In a pool cleaner's timer this pinion must turn with the gear behind it one way. It must slip, without harm, when someone rolls the machine backward.

Heights are from that gear's back face. The gear has a round pocket with its floor at 1.6 and its rim at 4. Inside the rim are 24 saw teeth, tips at radius 21.6 and roots at 22.8, with one face of each radial. Seen from the pocket's open side, the gear drives clockwise, and the radial faces lead. A 6.6 mm sleeve rises from the pocket's floor to 11, round a fixed 4 mm pin. A tube on the pin starts at 18.4.

The next gear has 54 teeth, module 1, profile shift −0.35, 33 mm away, between heights 5 and 9.

Forward torque is up to 40 N mm at 22 rpm. Slipping should take under 20 N mm. It runs in pool water; 30,000 a year.

Separate pawls and springs would be small loose parts in gritty water. One acetal moulding does both jobs, since acetal makes good springs and good teeth.

A plate 1.8 mm thick lies in the pocket. Three curved arms are cut free in it, each 1.4 mm thick and about 20 mm long. Their noses reach radius 22.7, just short of the roots, so the arms rest unstressed and don't creep.

Rolled backward, each nose must dip 1.1 mm to pass a tip. That strains the arm by 1.5 x 1.4 x 1.1/20² = 0.6 %. The three together should click at about 14 N mm, an estimate to be tested. Forward, the radial faces push along the arms, which are stiff that way.

Above the plate stand 12 teeth of module 1, shifted by +0.35 to match the next gear. They run from 3.4 to 13.2 and so cover its whole face. A 6.8 mm bore turns on the sleeve, and the hub ends at 18, clear of the tube.

The part in CadQuery (millimetres):

```python
"""Pawl pinion. Three arms of its plate lie unstressed in the ratchet gear's teeth, and spring inward when that turns backward."""

import math
import cadquery as cq

DRAFT = 0.6
SHIFT = 0.35  # of the small pinions; their mates take it off
SMALL_TEETH = 12
TIMER_MODULE = 1
TIMER_HUB = 18
RATCHET_WEB = 1.6
RATCHET_SLEEVE, RATCHET_PLAY = (6.6, 11), 0.2  # the pawl pinion turns on it: diameter, and where it ends
PAWLS, PAWL_R, PAWL_W = 3, (19.6, 21, 22.7), 1.8  # an arm's inner edge, outer edge and nose
PAWL_ANGLE, PAWL_NOSE = 56, 10  # degrees: of an arm, and of its nose
PAWL_SLOT, PAWL_GAP = 1.6, 2.5  # the room under an arm, and ahead of it
TIMER_PIN = (4, 65)


def tan(degrees):
    return math.tan(math.radians(degrees))


def polar(radius, degrees, centre=(0, 0)):
    return (centre[0] + radius * math.cos(math.radians(degrees)), centre[1] + radius * math.sin(math.radians(degrees)))


def boss(d, start, end, draft=DRAFT):
    """A round boss, or the core of a hole: d across at start, narrowing toward end by the draft."""
    profile = [(0, start), (d / 2, start), (d / 2 - abs(end - start) * tan(draft), end), (0, end)]
    return cq.Workplane("XZ").polyline(profile).close().revolve(360, (0, 0), (0, 1))


PRESSURE = math.radians(20)


def flank(module, teeth, shift, lash, tip, root):
    """Radius and half angle along a tooth's involute flank, from root to tip."""
    pitch = module * teeth / 2
    base, low, high = pitch * math.cos(PRESSURE), pitch + module * (shift - root), pitch + module * (shift + tip)
    involute = lambda angle: math.tan(angle) - angle
    half = (module * (math.pi / 2 + 2 * shift * math.tan(PRESSURE)) - lash) / (2 * pitch) + involute(PRESSURE)
    points = [(r, math.degrees(half - involute(math.acos(base / r)))) for r in (base, base + 0.45 * (high - base), high)]
    return [(low, points[0][1]), *points]


def toothed(points, teeth, w):
    """The outline of a gear at height w, from one flank; a tooth lies on +x."""
    gear = cq.Workplane("XY", origin=(0, 0, w))
    for k in range(teeth):
        up, down = ([polar(r, 360 * k / teeth + hand * a) for r, a in points] for hand in (-1, 1))
        gear = gear.lineTo(*up[0]) if k else gear.moveTo(*up[0])
        gear = gear.lineTo(*up[1]).threePointArc(up[2], up[3])
        gear = gear.lineTo(*down[3]).threePointArc(down[2], down[1]).lineTo(*down[0])
    return gear.close().val()


def spur(module, teeth, start, end, shift, draft):
    """A spur gear about z, from start to end. Long teeth take draft."""
    points = flank(module, teeth, shift, 0.1 * module, 1, 1.25)
    thin = abs(end - start) * tan(draft)
    drafted = [(r - thin, a - math.degrees(0.7 * thin / r)) for r, a in points]
    return cq.Workplane(obj=cq.Solid.makeLoft([toothed(points, teeth, start), toothed(drafted, teeth, end)], True))


(inner, outer, nose), (sleeve, end) = PAWL_R, RATCHET_SLEEVE
top, floor = RATCHET_WEB + PAWL_W, end + RATCHET_PLAY
base = cq.Workplane("XY", origin=(0, 0, RATCHET_WEB))

catch = base.polyline([(outer - 0.5, 0), (nose, 0), polar(outer, -PAWL_NOSE)]).close().extrude(PAWL_W)
under = inner - PAWL_SLOT
room = (
    base.moveTo(under, 0)
    .threePointArc(polar(under, -PAWL_ANGLE / 2), polar(under, -PAWL_ANGLE))
    .threePointArc(
        polar(PAWL_SLOT / 2, -PAWL_ANGLE - 90, polar(inner - PAWL_SLOT / 2, -PAWL_ANGLE)),
        polar(inner, -PAWL_ANGLE),
    )
    .threePointArc(polar(inner, -PAWL_ANGLE / 2), (inner, 0))
    .lineTo(nose, 0)
    .lineTo(nose, PAWL_GAP)
    .lineTo(inner - PAWL_GAP, PAWL_GAP)
    .lineTo(inner - PAWL_GAP, 0)
    .close()
    .extrude(PAWL_W)
)

pinion = base.circle(outer).extrude(PAWL_W)
for k in range(PAWLS):
    turn = (0, 0, 0), (0, 0, 1), 360 * k / PAWLS
    pinion = pinion.union(catch.rotate(*turn)).cut(room.rotate(*turn))

result = (
    pinion.union(spur(TIMER_MODULE, SMALL_TEETH, top, floor + 2, SHIFT, 0.75))
    .union(boss(8, top, TIMER_HUB))
    .cut(boss(sleeve + RATCHET_PLAY, RATCHET_WEB, floor))
    .cut(boss(sleeve + RATCHET_PLAY + 1, RATCHET_WEB, RATCHET_WEB + 0.6, draft=45))
    .cut(boss(TIMER_PIN[0] + 0.2, floor, TIMER_HUB, draft=-DRAFT))
)
```
